Five plug-in emitters in an ionizer bar need ±7 kV from a single lead, at 0.2 mA in total. Design the conductor that joins them. Emitters are changed by hand, so contact must make and break by itself.

Datum: x from the bar's middle; height from the ledges on which the part lies. The emitters' contacts are at x -139, -79, -19, 41 and 101, on the centreline, and end in a 1 mm flat 1.3 mm below the ledges. A contact can be pushed 0.5 mm higher for a moment as it locks.

The ledges run along both sides of a channel 4.8 mm wide and 2.7 mm deep, and leave 9.6 mm overall width and x ±147 for the part. A cover clamps it from above, with room for 0.3 mm of thickness. Two 2 mm pins stand at x -109 and 71. The lead's core comes down at x 134 to be soldered. Avoid sharp outer corners, since they start corona. 10,000 a year.

One stamped strip can be conductor and five springs together, with a single solder joint. Phosphor bronze is springy and solders well; nickel plating protects the contacts.

The strip is 285 x 7 x 0.3 mm with 2 mm corner radii. The tongues' free ends hang below the strip, where square corners can start corona, so both corners of each are rounded to 1 mm. The rounding starts 0.4 mm beyond the contact's flat. Each tongue is 3 mm wide, clear of the 4.8 mm channel, and is cut free by 0.6 mm slots that leave 1.4 mm of strip on each side.

A tongue starts 15 mm from its contact and runs 1.9 mm past it. It is drawn at 5.5°, about as it works. The die bends it 3° further, so free it hangs 15 x tan 8.5° = 2.2 mm down, and the contact lifts it 0.9 mm. With E at 110 GPa that gives about 0.6 N and 200 MPa at the root; another 0.5 mm brings 310 MPa, still within spring-hard bronze.

One pin has a 2.2 mm round hole, the other a 3.2 mm slot, so pitch errors don't buckle the strip. The lead's core passes a 1 mm hole.

The part in build123d (millimetres):

```python
"""Contact strip. The high-voltage bus with a spring tongue for each needle"""

from math import radians
from build123d import *

PLAY = 0.1
PITCH = 60
FIRST_NOZZLE = -139
NOZZLES = [FIRST_NOZZLE + PITCH * i for i in range(5)]
STRIP_T, STRIP_W, STRIP_R, STRIP_X, STRIP_PINS, PIN_D = 0.3, 7, 2, (-146, 139), (-109, 71), 2
TONGUE_W = 3
TONGUE_ROOT = 15
TONGUE_L = 17
TONGUE_ANGLE = 5.5
TONGUE_R = 1
TONGUE_SLOT = 0.6
TONGUE_END_R = 1
LEAD_X = 134
LEAD_HOLE = 1


def row(places, v=0):
    return Locations(*[(u, v) for u in places])


def span(u0, u1, v0, v1, mode=Mode.ADD):
    """A rectangle between two pairs of limits."""
    with Locations(((u0 + u1) / 2, (v0 + v1) / 2)):
        Rectangle(abs(u1 - u0), abs(v1 - v0), mode=mode)


flat = TONGUE_L - radians(TONGUE_ANGLE) * (TONGUE_R + STRIP_T / 2)
with BuildPart() as strip:
    with BuildSketch():
        with row([sum(STRIP_X) / 2]):
            RectangleRounded(STRIP_X[1] - STRIP_X[0], STRIP_W, STRIP_R)
        with row([x + TONGUE_ROOT for x in NOZZLES]):
            span(TONGUE_SLOT, -TONGUE_L - TONGUE_SLOT, -TONGUE_W / 2 - TONGUE_SLOT, TONGUE_W / 2 + TONGUE_SLOT, Mode.SUBTRACT)
            span(0, TONGUE_SLOT, -TONGUE_W / 2, TONGUE_W / 2)
        for x, d in ((STRIP_PINS[0], PIN_D + 2 * PLAY), (LEAD_X, LEAD_HOLE)):
            with row([x]):
                Circle(d / 2, mode=Mode.SUBTRACT)
        with row([STRIP_PINS[1]]):
            SlotOverall(PIN_D + 1.2, PIN_D + 2 * PLAY, mode=Mode.SUBTRACT)
    extrude(amount=STRIP_T)
    with BuildSketch(Plane.XZ):
        for x in NOZZLES:
            with BuildLine():
                inner, outer = (CenterArc((x + TONGUE_ROOT, -TONGUE_R), r, 90, TONGUE_ANGLE) for r in (TONGUE_R, TONGUE_R + STRIP_T))
                Polyline(inner @ 1, inner @ 1 + inner % 1 * flat, outer @ 1 + outer % 1 * flat, outer @ 1)
                Line(inner @ 0, outer @ 0)
            make_face()
    extrude(amount=TONGUE_W / 2, both=True)
    # Round the corners of the tongues' free ends against corona; only the ends' lower edges lie deeper
    fillet(strip.edges().group_by(Axis.Z)[1], TONGUE_END_R)

result = strip.part
```
